Two horizontal plates stand out from the load port's upright plate: a base on castors and, higher up, the dock's shelf. Each needs two brackets to hold it square, above the base and below the shelf. One piece should serve all four places.

Measure from the corner where the plates meet. The bracket's middle plane lies 165 mm from the port's centreline. A cable chain comes out to 156 mm and a sheet wall stands at 172.5 mm. In front, another wall stands 218 mm from the upright plate. Over one lower bracket a tray on the lift sinks to 118 mm above the base, between 89 and 155 mm from the upright plate. On the shelf, above each upper bracket, a hand grip's holder is fixed by the same three screws, 60 mm apart, the middle one 113 mm from the upright plate.

The worst load comes from rolling. On an uneven floor two castors carry the 60 kg port, 60 × 9.81/2 = 294 N each, and a front castor's wheel, which trails 20 mm, can touch the floor 250 mm out. Yearly need: 1,600.

Squareness matters most here, so I mill the gusset from 12 mm aluminium 6061 plate and cut both seating edges in one set-up. At 12 mm it keeps 3 mm from the chain and 1.5 mm from the sheet wall. It is the same from both sides, so turned over it also fits under the shelf.

It reaches 200 mm out and 130 mm up. A full rectangle of that height would be struck by the tray at 118 mm. The sloping edge is down to 93 mm where the tray begins.

The castor's moment is 294 × 0.25 = 74 N·m. A lower gusset bears on the top of its back, 110 mm from the back screw nearest the corner, which then pulls 74/0.11 = 673 N. That is light work for M6.

A triangular window saves about 0.17 kg. It leaves a 20 mm strut along the slope and 26 mm along both seats. The M6 holes are threaded 14 mm and drilled 16 mm deep, so at least 10 mm remains below them. Two hold the back and three the foot. Anodised.

CAD program (OpenSCAD, mm):

```openscad
// Gusset.

$fn = 96;

PITCH = 1;  // M6, ISO 261 coarse
GRIP_Y = -123;  // middle of the hand grip, from the back of the upright plate
PLATE_T = 10;
PLATE_Y = -PLATE_T;
GUSSET_T = 12;
GUSSET = [200, 130];
GUSSET_HEEL = 28;
GUSSET_TOE = 25;
GUSSET_R = 6;
GUSSET_WINDOW = [[-26, 26], [-26, 108], [-160, 26]];
GUSSET_WINDOW_R = 9;
GUSSET_BACK = [20, 110];
GUSSET_FOOT = [for (k = [1, 0, -1]) GRIP_Y - PLATE_Y + k * 60];
eps = 0.01;

module rounded(r) {
    offset(r = r) offset(delta = -r) children();
}

module drill(d, depth) {
    translate([0, 0, -eps]) cylinder(d = d, h = depth + eps);
}

// Blind thread, drilled two pitches deeper.
module tap(m, depth) {
    drill(m, depth);
    drill(m - PITCH, depth + 2 * PITCH);
}

// Side view in (y, z): only the heel and the toe are rounded.
module outline() {
    reach = GUSSET[0];
    rise = GUSSET[1];
    hull() {
        rounded(GUSSET_R)
            polygon([[0, 0], [0, rise], [-GUSSET_HEEL, rise], [-reach, GUSSET_TOE], [-reach, 0]]);
        polygon([[0, 0], [0, rise], [-reach, 0]]);
    }
}

module gusset() {
    difference() {
        rotate([90, 0, 90])
            linear_extrude(GUSSET_T, center = true)
                difference() {
                    outline();
                    rounded(GUSSET_WINDOW_R) polygon(GUSSET_WINDOW);
                }
        for (z = GUSSET_BACK)
            translate([0, 0, z]) rotate([90, 0, 0]) tap(6, 14);
        for (y = GUSSET_FOOT)
            translate([0, y, 0]) tap(6, 14);
    }
}

gusset();
```
